This part hangs a gripper on its wrist shaft and also shuts the gripper's air cylinder. Put z = 0 on the gripper body's top, which measures 22 mm in x and 40 mm in y. There the 16 mm cylinder opens on the axis, with an O-ring in a 19.4 mm recess around it, and M4 threads 12 mm deep lie at y = ±15. The 12 mm shaft comes down to z = 10; facing −y it has a flat, 5 mm from the axis and 16 mm high, centred on z = 26. A steel bar, 36 × 15.6 × 6 mm, is drawn against this flat by M5 screws at x = ±12. A switch strap needs an M4 thread on the −y side at x = −5.5, z = 6. The wrist begins at z = 42. Air reaches 0.8 MPa, and a stalled stroke pushes the jaws with 154 N along x at z = −146. Needed: 400 a year, as light as practical.

I make one block do both jobs. Its plain underside is the cylinder's lid, and a 12 mm bore from the top takes the shaft. The bore is 30 mm deep and leaves a closed floor of 10 mm over the air.

The block measures 36 × 40 mm and is 40 mm high, which keeps 2 mm to the wrist. Its two M4 screws stand in deep counterbores, with the heads 10 mm above the underside, so short screws do.

Air lifts the block with 296 mm² × 0.8 MPa = 237 N. The stalled stroke matters more: 154 × 0.146 = 22.5 N m, tipping about the body's edge 11 mm away, pulls about 1.0 kN in each screw.

A recess 16.2 mm high across the −y side admits the bar. Its floor lies 0.5 mm behind the shaft's flat, so the bar presses on the shaft and not on the block. All this is milled from 6061 bar for low weight, then anodised.

CAD program (build123d, mm):

```python
"""Clamp block."""

from build123d import *

Y = Vector(0, 1, 0)
Z = Vector(0, 0, 1)
CUT = Mode.SUBTRACT
PITCH = {3: 0.5, 4: 0.7, 5: 0.8, 6: 1, 8: 1.25, 10: 1.5, 12: 1.75, 16: 2}  # ISO 261, coarse
CLEAR = {3: 3.4, 4: 4.5, 5: 5.5, 6: 6.6, 8: 9, 12: 12.5, 16: 17}
lead_in = 0.5
wrist_z = 244
wrist_bearing = (12, 24, 6)
journal_r = (wrist_bearing[0] + 0.0104) / 2  # k5
pinion_outline = [(0, -54), (5.5, -54), (5.99, -53.5), (5.99, -21), (journal_r, -20.5), (journal_r, -13), (7.5, -13), (7.5, -7), (10, -7),
                  (10, 7), (7.5, 7), (7.5, 11.7),
                  (journal_r, 11.7), (journal_r, 19.2), (5.5, 19.7), (0, 19.7)]
notch_z, notch_flat = (-46, -30), 5
gripper_z = 180
gripper_w = 40
clamp_block_w = 36
clamp_block_h = 40
clamp_screw_x = 12
clamp_screw_z = 26
gripper_screw_y, gripper_screw_seat = 15, 10
switch_screw = (-5.5, 6)


def facing(at, way, across=None):
    """A place whose z axis points along way."""
    return Plane(origin=at, z_dir=way, x_dir=across).location


def block(xs, ys, zs, mode=Mode.ADD):
    with Locations((min(xs), min(ys), min(zs))):
        Box(*(max(s) - min(s) for s in (xs, ys, zs)), align=Align.MIN, mode=mode)


def about(size, middle=0):
    return middle - size / 2, middle + size / 2


def post(spots, way, d, length, mode=Mode.ADD):
    with Locations(*(facing(at, way) for at in spots)):
        Cylinder(d / 2, length, align=(Align.CENTER, Align.CENTER, Align.MIN), mode=mode)


def drill(spots, way, d, depth):
    post(spots, way, d, depth, CUT)


def countersink(spots, way, outer, inner):
    with Locations(*(facing(at, way) for at in spots)):
        Cone(outer / 2, inner / 2, (outer - inner) / 2, align=(Align.CENTER, Align.CENTER, Align.MIN), mode=CUT)


def seat(spots, way, d, depth):
    """A fitting bore with its lead-in."""
    drill(spots, way, d, depth)
    countersink(spots, way, d + 2 * lead_in, d)


def tap(spots, way, size, depth):
    """A blind thread; its core hole goes three pitches deeper."""
    drill(spots, way, size, depth)
    drill(spots, way, round(size - PITCH[size] + 0.01, 1), depth + 3 * PITCH[size])


def polygon(points, plane=Plane.XY, r=0):
    """A sketch of one outline, with rounded corners if r is given."""
    area = sum(a[0] * b[1] - b[0] * a[1] for a, b in zip(points, [*points[1:], points[0]]))
    with BuildSketch(plane, mode=Mode.PRIVATE) as outline:
        Polygon(*(points if area > 0 else points[::-1]), align=None)
        if r:
            fillet(outline.vertices(), r)
    return outline.sketch


def corners(us, vs):
    return [(us[0], vs[0]), (us[1], vs[0]), (us[1], vs[1]), (us[0], vs[1])]


step = 0.5 - notch_flat  # the bar bears on the shaft's flat, 0.5 clear of this face
with BuildPart() as clamp:
    extrude(polygon(corners(about(clamp_block_w), about(gripper_w)), r=3), clamp_block_h)
    seat([(0, 0, clamp_block_h)], -Z, wrist_bearing[0], gripper_z + clamp_block_h - wrist_z - pinion_outline[0][1])
    drill([(0, y, 0) for y in about(2 * gripper_screw_y)], Z, CLEAR[4], clamp_block_h)
    drill([(0, y, gripper_screw_seat) for y in about(2 * gripper_screw_y)], Z, 7.6, clamp_block_h)
    block(about(clamp_block_w), (-gripper_w, step), about(notch_z[1] - notch_z[0] + 0.2, clamp_screw_z), CUT)
    tap([(x, step, clamp_screw_z) for x in about(2 * clamp_screw_x)], Y, 5, 12)
    tap([(switch_screw[0], -gripper_w / 2, switch_screw[1])], Y, 4, 8.5)

result = clamp.part
```
